At each end of a telescoping lifter beam a cross arm carries two suction pads, one on each side. The arm has an upper and a lower member with a slot between them. This is the lower one, which runs right across under the beam. Heights are from the slot's middle, lengths from the beam's centre line.

- The slot's lower side lies 10.5 mm below the middle. A carriage's tongue, 20 high and 100 long, slides in it.
- The carriage's upright plate bears on this member's side down to 55.5 mm below the middle.
- Each pad hangs 47 mm outboard of its tongue's end and must reach at least 480 mm out.
- The beam's tube is 80 mm wide. A spacer, 33 mm wide and 60 mm along the member, joins it to the member's top.
- Load 600 N at each pad, 70 mm to one side of the member.
- Plates close both ends. Twelve a year.

The carriage sets the height: a side face from 10.5 to 55.5 mm below the slot's middle is 45 mm. The pad's offset twists the arm with 42 N m, so I want a closed section. That leads to 45 x 45 x 3 hollow section in S355.

Length follows from reach. At 900 mm the tongue can run out to 450, which puts the pad at 497 mm.

With the pad there, 600 N bends the tube at the spacer's edge with 600 x 0.467 = 280 N m. Its 6.1 cm³ gives 46 MPa, and the tip sinks about 0.7 mm, even if the upper member gives no help.

One piece runs through under the beam, so the two pads largely balance across it instead of loading a joint. It is sawn square, with a 4 mm vent in the underside 45 mm from one end, because both ends are welded shut. It is then painted.

The model, in build123d:

```python
"""Lower end tube, along y from one end, its axis on z = 0; the beam's centre line is at y = 450 and the slot's middle at z = 33."""

import math
from collections import namedtuple
from build123d import *

PIVOT_DROP = 75  # the mast runs on so far from the level of the beam's middle down to the tilt axis
MAST_TUBE = 40
WALL = 3
POST_X = 290
MID_POST_X = 115
LUG_T = 12
LIFT_BAR_D = 30
LIFT_LUG_R = 26
COLLAR_D, COLLAR_T = 42.4, 14  # the sling's legs pull their eyes against these
CROSS_PIN_D = 5
SLING_X = 168
SLING_W = 38
EAR_TUBE = 25
EAR_OUT = 100
TRAY_TUBE_L = 220
TANK_CAP_T, TANK_PORT = 8, -65  # the port lies in the cap's lower front corner
SHELF_T = 10
BOSS_D, BOSS_L = 30, 44
PIN_D = 20
LUG_HOLE = PIN_D + 0.25  # drilled before welding, with play for the weld's pull
PIN_BUSH_OD = 23
SLIP = 0.2  # play of a round piece in a cut or drilled hole
CYL_LUG_T = 10
CRANK_PIN_Y = 10
CRANK_PIN_Z = 96
CRANK_T = 15
BEAM = 90
BEAM_WALL = 4
STOP_X = 900
SCREW_PAD_T = 10
SCREW_PAD_HOLE = 8
ARM = 45
ARM_SLOT = 21
END_ARM_HALF = 450
WING_CLAMP_X = 805
TOMMY_X = (545, 860)
CLAMP_BOSS_H = 17
TOMMY_L = 100
TOMMY_HEAD_D = 20
TOMMY_HEAD_H = 24
TOMMY_BAR_D = 10
HANDLE_X = 300
HANDLE_D = 22
SOCKET_D, SOCKET_BORE, SOCKET_L, KNOB_Y = 40, 23, 80, -105
PIPE_Y = -67
PIPE_Z = 38
BRANCH_X = 637
BRANCH_Z = 70
PIPE_TAP_L = 11.5
BLOCK_W, BLOCK_D, BLOCK_H, BLOCK_FOOT, BLOCK_BOLT_Z = 30, 30, 81, 9, 19
STAY_X = 546
STAY_T = 12
CLIP_BORE = 16.6
CLIP_LINER = 2
CLIP_T = 1
CLIP_SCREW_X = 18
MANIFOLD, MANIFOLD_H, MANIFOLD_L, GAUGE_X, AIRWAY = 25, 25, 170, 50, 8.5
END_MANIFOLD_W = 40
END_MANIFOLD_L = 100
END_MANIFOLD_H = 30
END_BORE_X, END_BORE_Z, END_GAUGE_Y, END_BOLT_X = -7, 13, 26, 10
BAR_BOLT_Z = (470, 495)
TONGUE_W = 43
BAR_T = 12
BAR_FOOT = 225
GUIDE_PLATE_T = 8
GUIDE_BOLT_Z = (284, 324)
GUIDE_H = 70
SLEEVE_D = 36
SLEEVE_FOOT = 212
SLEEVE_TOP = 307
POCKET_H = 52
SPIGOT_L = 15
BUSH_OD = 18
WING_T = 8
STOP_KNOB_X = 37
FORK_D = 35
FORK_TOP = 117
FORK_SLOT = 14.2
FORK_SLOT_TOP = 93
SWIVEL_Z = 68
BALL_BORE = 10
BALL_OD = 22
PAD_LUG_T = 8
PAD_BOLT_X = 64
PLATE_Z = 12
PAD_SEAT_Z = 36
BOSS_TOP = 27
PORT_Y = 60
RING_T = 4
RING_PCD = 150
RING_COUNT = 8
LAND_H = 3.2
VALVE_BLOCK_L = 110
VALVE_BLOCK_H = 35
VALVE_BORE_Y = -7
VALVE_BORE_Z = 22
VALVE_BOLT_X = 17
VALVE_BOLT_Y = 15
BOX_BOSS_H = 8
PANEL_T = 4
EARTH_AT = (-126, -24)
RAIL_Y = (-63, 40)
RAIL_SCREW_X = 128
POST_OUT = POST_X + MAST_TUBE / 2
EAR_TOP_L = EAR_OUT - EAR_TUBE / 2
LOWER_Z = -(BEAM + ARM) / 2
UPPER_Z = LOWER_Z + ARM + ARM_SLOT
BLOCK_BACK = BEAM / 2 + SCREW_PAD_T
CLIP_R, ARM_TOP = CLIP_BORE / 2 + CLIP_LINER + CLIP_T, UPPER_Z + ARM / 2
STAY_REACH, STAY_H = BRANCH_X - STAY_X, BRANCH_Z - CLIP_R - ARM_TOP
SLEEVE_L = SLEEVE_TOP - SLEEVE_FOOT
LAND_Z = PLATE_Z - LAND_H
COLLAR_X, LIFT_PIN_X = SLING_X - (SLING_W + COLLAR_T) / 2, POST_OUT - LUG_T / 2
X, Y, Z = Vector(1, 0, 0), Vector(0, 1, 0), Vector(0, 0, 1)
UP = (Align.CENTER, Align.CENTER, Align.MIN)


def on(point, way=Z, across=None):
    """A place at point, with its z along way."""
    way = Vector(way).normalized()
    return Location(Plane(origin=point, x_dir=across or (Y if abs(way.X) > 0.9 else X), z_dir=way))


THREADS = {  # major diameter, pitch, tap drill; G is ISO 228, and Rp of ISO 7-1 has the same sizes
    "M4": (4, 0.7, 3.3), "M5": (5, 0.8, 4.2), "M6": (6, 1, 5), "M8": (8, 1.25, 6.8), "M10": (10, 1.5, 8.5), "M12": (12, 1.75, 10.2), "M16": (16, 2, 14),
    "G1/8": (9.728, 0.907, 8.8), "G1/4": (13.157, 1.337, 11.8), "G3/8": (16.662, 1.337, 15.25)}
CLEAR = {"M4": 4.5, "M5": 5.5, "M6": 6.6, "M8": 9, "M10": 11, "M12": 13, "M16": 16.2}
VENT = 4  # lets the air out of a tube that is welded shut
Drilled = namedtuple("Drilled", "at along d depth thread thread_depth ream sink", defaults=(None, 0, False, 0))


def tapped(at, along, size, depth):
    """A blind thread, with two pitches of drilled hole under it."""
    return Drilled(at, along, THREADS[size][2], round(depth + 2 * THREADS[size][1], 1), size, depth)


def tapped_through(at, along, size, wall):
    return tapped(at, along, size, round(wall + 2.5 * THREADS[size][1], 1))


def vent(at, along):
    return Drilled(at, along, VENT, 2 * WALL)


def pinned(width, z):
    """A hole along x for a cross pin."""
    return Drilled((-width / 2, 0, z), X, CROSS_PIN_D, width + 2)


def drill(holes):
    """Cuts the holes, each with its drill point, from the part that is being built."""
    for hole in holes:
        with Locations(on(hole.at, hole.along)):
            Cylinder(hole.d / 2, hole.depth, align=UP, mode=Mode.SUBTRACT)
            with Locations((0, 0, hole.depth)):
                Cone(hole.d / 2, 0, hole.d / 2 / math.tan(math.radians(59)), align=UP, mode=Mode.SUBTRACT)
            if hole.thread:
                Cylinder(THREADS[hole.thread][0] / 2, hole.thread_depth, align=UP, mode=Mode.SUBTRACT)
            if hole.sink:
                Cone(hole.sink / 2, 0, hole.sink / 2, align=UP, mode=Mode.SUBTRACT)


SIDES = (-1, 1)
RING_SCREWS = [Vector(RING_PCD / 2, 0, 0).rotate(Axis.Z, 360 / RING_COUNT * k) for k in range(RING_COUNT)]
BORE_Y = PIPE_Y + BLOCK_BACK
HOLES = {
    "Post": [Drilled((-MAST_TUBE / 2, 0, -PIVOT_DROP), X, BOSS_D + SLIP, MAST_TUBE + 2)],
    "Top rail": [vent((0, MAST_TUBE / 2, 0), -Y)],
    "Bottom rail": [vent(((MID_POST_X + POST_X) / 2, 0, -MAST_TUBE / 2), Z)],
    "Mid post": [vent((0, MAST_TUBE / 2, MAST_TUBE), -Y)],
    "Box rail": [vent((0, MAST_TUBE / 2, 0), -Y)],
    "Box boss": [tapped_through((0, 0, BOX_BOSS_H), -Z, "M6", BOX_BOSS_H)],
    "Lifting lug": [pinned(2 * LIFT_LUG_R, LUG_T / 2)],
    "Lifting bar": [pinned(LIFT_BAR_D, s * x) for s in SIDES for x in (COLLAR_X, LIFT_PIN_X)],
    "Sling collar": [pinned(COLLAR_D, COLLAR_T / 2)],
    "Ear top": [vent((EAR_TOP_L / 2, 0, -EAR_TUBE / 2), Z)],
    "Tray tube": [vent((0, TRAY_TUBE_L / 2, -MAST_TUBE / 2), Z)],
    "Tank port cap": [tapped_through((TANK_PORT, TANK_PORT, TANK_CAP_T), -Z, "G1/4", TANK_CAP_T)],
    "Valve shelf": [tapped_through((s * VALVE_BOLT_X, VALVE_BOLT_Y, SHELF_T), -Z, "M6", SHELF_T) for s in SIDES],
    "Pivot boss": [Drilled((0, 0, 0), Z, PIN_BUSH_OD, BOSS_L + 3, ream=True, sink=PIN_BUSH_OD + 1), Drilled((0, 0, BOSS_L), -Z, PIN_BUSH_OD - 1, 2, sink=PIN_BUSH_OD + 1)],
    "Cylinder lug": [Drilled((0, 0, CYL_LUG_T), -Z, LUG_HOLE, CYL_LUG_T + 3)],
    "Pivot lug": [Drilled((0, 0, LUG_T), -Z, LUG_HOLE, LUG_T + 3)],
    "Crank plate": [Drilled((CRANK_PIN_Y, CRANK_PIN_Z, CRANK_T), -Z, PIN_BUSH_OD, CRANK_T + 3, ream=True)],
    "Beam": [hole for s in SIDES for hole in (
        *(Drilled((s * x, 0, BEAM / 2), -Z, CLEAR["M12"], 2 * BEAM_WALL) for x in (WING_CLAMP_X, *TOMMY_X)), Drilled((s * STOP_X, 0, -BEAM / 2), Z, CLEAR["M12"], 2 * BEAM_WALL))],
    "Screw pad": [tapped_through((s * SCREW_PAD_HOLE, 0, SCREW_PAD_T), -Z, "M6", SCREW_PAD_T) for s in SIDES],
    "Arm tube": [vent((0, ARM, -ARM / 2), Z)],
    "Clamp boss": [tapped_through((0, 0, CLAMP_BOSS_H), -Z, "M12", CLAMP_BOSS_H)],
    "Tommy screw": [Drilled((-TOMMY_HEAD_D / 2, 0, TOMMY_L - TOMMY_HEAD_H / 2), X, TOMMY_BAR_D + SLIP, TOMMY_HEAD_D + 2)],
    "Handle socket": [Drilled((0, 0, SOCKET_L), -Z, SOCKET_BORE, SOCKET_L + 2), tapped_through((SOCKET_D / 2, 0, -KNOB_Y - BEAM / 2), -X, "M8", (SOCKET_D - SOCKET_BORE) / 2 + 1)],
    "Handle rung": [vent((0, 0, -HANDLE_D / 2), Z), *(Drilled((s * HANDLE_X, -HANDLE_D / 2, 0), Y, HANDLE_D, HANDLE_D + 2) for s in SIDES)],  # the ends are coped to the loop
    "Pipe block": [
        Drilled((0, BORE_Y, BLOCK_FOOT + BLOCK_H), -Z, 8, BLOCK_FOOT + BLOCK_H - PIPE_Z), tapped((0, BORE_Y, BLOCK_FOOT + BLOCK_H), -Z, "G1/4", 9),
        Drilled((-BLOCK_W / 2, BORE_Y, PIPE_Z), X, THREADS["G3/8"][2], BLOCK_W + 2), *(tapped((s * BLOCK_W / 2, BORE_Y, PIPE_Z), -s * X, "G3/8", PIPE_TAP_L) for s in SIDES),
        Drilled((0, 0, BRANCH_Z), -Y, THREADS["G3/8"][2], BLOCK_D + 2), tapped((0, 0, BRANCH_Z), -Y, "G3/8", PIPE_TAP_L), tapped((0, -BLOCK_D, BRANCH_Z), Y, "G3/8", PIPE_TAP_L),
        *(Drilled((s * SCREW_PAD_HOLE, -BLOCK_D, BLOCK_BOLT_Z), Y, CLEAR["M6"], BLOCK_D + 2) for s in SIDES)],
    "Branch manifold": [
        *(Drilled((s * MANIFOLD_L / 2, 0, 0), -s * X, AIRWAY, MANIFOLD_L / 2) for s in SIDES), *(tapped((s * MANIFOLD_L / 2, 0, 0), -s * X, "G1/4", 9.5) for s in SIDES),
        tapped((0, -MANIFOLD / 2, 0), Y, "G3/8", PIPE_TAP_L), *(tapped((s * GAUGE_X, 0, MANIFOLD_H / 2), -Z, "G1/8", 13.5) for s in SIDES)],
    "End manifold": [
        *(Drilled((END_BORE_X, s * END_MANIFOLD_L / 2, END_BORE_Z), -s * Y, AIRWAY, END_MANIFOLD_L / 2) for s in SIDES),
        *(tapped((END_BORE_X, s * END_MANIFOLD_L / 2, END_BORE_Z), -s * Y, "G1/4", 9.5) for s in SIDES), tapped((-END_MANIFOLD_W / 2, 0, END_BORE_Z), X, "G1/4", 9.5),
        *(tapped((END_BORE_X, s * END_GAUGE_Y, END_MANIFOLD_H), -Z, "G1/8", 14) for s in SIDES),
        *(Drilled((END_BOLT_X, s * SCREW_PAD_HOLE, END_MANIFOLD_H), -Z, CLEAR["M6"], END_MANIFOLD_H + 2) for s in SIDES)],
    "Valve manifold": [
        *(Drilled((s * VALVE_BLOCK_L / 2, VALVE_BORE_Y, VALVE_BORE_Z - 2), -s * X, 10, VALVE_BLOCK_L / 2) for s in SIDES),
        *(tapped((s * VALVE_BLOCK_L / 2, VALVE_BORE_Y, VALVE_BORE_Z - 2), -s * X, "G3/8", PIPE_TAP_L) for s in SIDES),
        tapped((0, VALVE_BORE_Y, VALVE_BLOCK_H), -Z, "G1/4", 9.5),
        *(Drilled((s * VALVE_BOLT_X, VALVE_BOLT_Y, VALVE_BLOCK_H), -Z, CLEAR["M6"], VALVE_BLOCK_H + 2) for s in SIDES)],
    "Pipe stay": [tapped((STAY_REACH - CLIP_SCREW_X, STAY_H, STAY_T / 2), -Y, "M6", 12)],
    "Tongue": [tapped((TONGUE_W, 0, 0), -X, "M10", 23)],
    "Hanger bar": [*(tapped_through((0, -BAR_T / 2, z), Y, "M8", BAR_T) for z in BAR_BOLT_Z), *(Drilled((0, -BAR_T / 2, z), Y, CLEAR["M8"], BAR_T + 2) for z in GUIDE_BOLT_Z)],
    "Guide plate": [tapped_through((0, z - BAR_FOOT, GUIDE_PLATE_T), -Z, "M8", GUIDE_PLATE_T) for z in GUIDE_BOLT_Z],
    "Guide tube": [Drilled((0, 0, GUIDE_H / 2), -Z, SLEEVE_D + SLIP, GUIDE_H + 2)],
    "Guide sleeve": [Drilled((0, 0, -SPIGOT_L), Z, BUSH_OD, SPIGOT_L + SLEEVE_L - POCKET_H + 3, ream=True, sink=BUSH_OD + 1)],
    "Wing plate": [tapped_through((s * STOP_KNOB_X, 0, WING_T), -Z, "M8", WING_T) for s in SIDES],
    "Fork": [
        tapped_through((0, 0, FORK_TOP), -Z, "M16", FORK_TOP - FORK_SLOT_TOP), Drilled((0, FORK_D / 2, SWIVEL_Z), -Y, BALL_BORE, FORK_D / 2 - 2, ream=True),
        tapped_through((0, -FORK_D / 2, SWIVEL_Z), Y, "M8", (FORK_D - FORK_SLOT) / 2)],
    "Pad lug": [Drilled((0, 0, PAD_LUG_T), -Z, BALL_OD, PAD_LUG_T + 3, ream=True)],
    "Pad plate": [
        *(tapped(p + LAND_Z * Z, Z, "M5", 7.5) for p in RING_SCREWS), *(tapped((s * PAD_BOLT_X, 0, PAD_SEAT_Z), -Z, "M8", 16) for s in SIDES),
        tapped_through((0, PORT_Y, BOSS_TOP), -Z, "G1/4", BOSS_TOP - LAND_Z)],
    "Clamp ring": [Drilled(p, Z, CLEAR["M5"], RING_T + 2, sink=11.2) for p in RING_SCREWS],
    "Mounting plate": [*(tapped_through((s * RAIL_SCREW_X, y, PANEL_T), -Z, "M4", PANEL_T) for s in SIDES for y in RAIL_Y), tapped_through((*EARTH_AT, PANEL_T), -Z, "M4", PANEL_T)],
}


def box_section(plane, w, h, wall):
    """Cold-formed hollow section, with corners of twice the wall."""
    with BuildSketch(plane) as section:
        RectangleRounded(w, h, 2 * wall)
        RectangleRounded(w - 2 * wall, h - 2 * wall, wall, mode=Mode.SUBTRACT)
    return section.sketch


def box_tube(plane, w, h, wall, length, holes=()):
    """A length of hollow section that starts on plane."""
    section = box_section(plane, w, h, wall)
    with BuildPart() as tube:
        extrude(section, amount=length, dir=plane.z_dir)
        drill(holes)
    return tube.part


length = 2 * END_ARM_HALF

result = box_tube(Plane.ZX, ARM, ARM, WALL, length, HOLES["Arm tube"])
```
